A robot's two lit eyes sit in a box that staff draw off forward for service; this part closes the box's rear but stays behind on the robot. The box has a rebate for it, 175 x 79 mm with 8.5 mm corners and 2 mm deep. Measured from the rebate's centre, the head's flat front face lies directly behind it from 22 mm upward. Two 2.5 mm leads come through from the rear 11 mm below the centre, close to the middle, and go on to the eyes, 40 mm to either side. Nothing loads it. Five a year, indoors.

With no load to carry, a flat panel is enough: 2 mm ABS, laser cut, as thick as the rebate is deep, so the box still closes against the head.

It measures 174 x 78 mm, 0.5 mm smaller than the rebate on every side, because the box has to slide on and off without catching. The upper 17 mm lie against the head's front face and are bonded there, which needs no screws inside the box.

The window is 98 x 34 mm, centred 2 mm below the middle. It passes both leads with their plugs and leaves them slack to spread toward the eyes. Its lower edge is 8 mm below the leads, and 20 mm of panel remains under it.

The part in OpenSCAD (millimetres):

```openscad
// Eye back. It stays on the head beam when the housing is drawn off forward.

$fn = 96;

PLAY = 0.5;
DRUM_Z = 853;
EYE_W = 178;
EYE_H = 85;
EYE_R = 10;
EYE_WALL = 3;
EYE_ROOF = 6;
CARRIER_T = 2;
BACK_WINDOW = [98, 34];  // width and height
BACK_WINDOW_Z = 807;  // its middle's height above the floor
EYE_BOTTOM = DRUM_Z - EYE_H;
CAVITY_H = EYE_H - EYE_WALL - EYE_ROOF;
CAVITY_Z = EYE_BOTTOM + (EYE_H + EYE_WALL - EYE_ROOF) / 2;

module rounded_rectangle(size, r) {
    offset(r = r)
        square([size[0] - 2 * r, size[1] - 2 * r], center = true);
}

linear_extrude(height = CARRIER_T)
    difference() {
        rounded_rectangle(
            [EYE_W - EYE_WALL - 2 * PLAY, CAVITY_H + EYE_WALL - 2 * PLAY],
            EYE_R - EYE_WALL / 2
        );
        translate([0, BACK_WINDOW_Z - CAVITY_Z])
            rounded_rectangle(BACK_WINDOW, 1);
    }
```
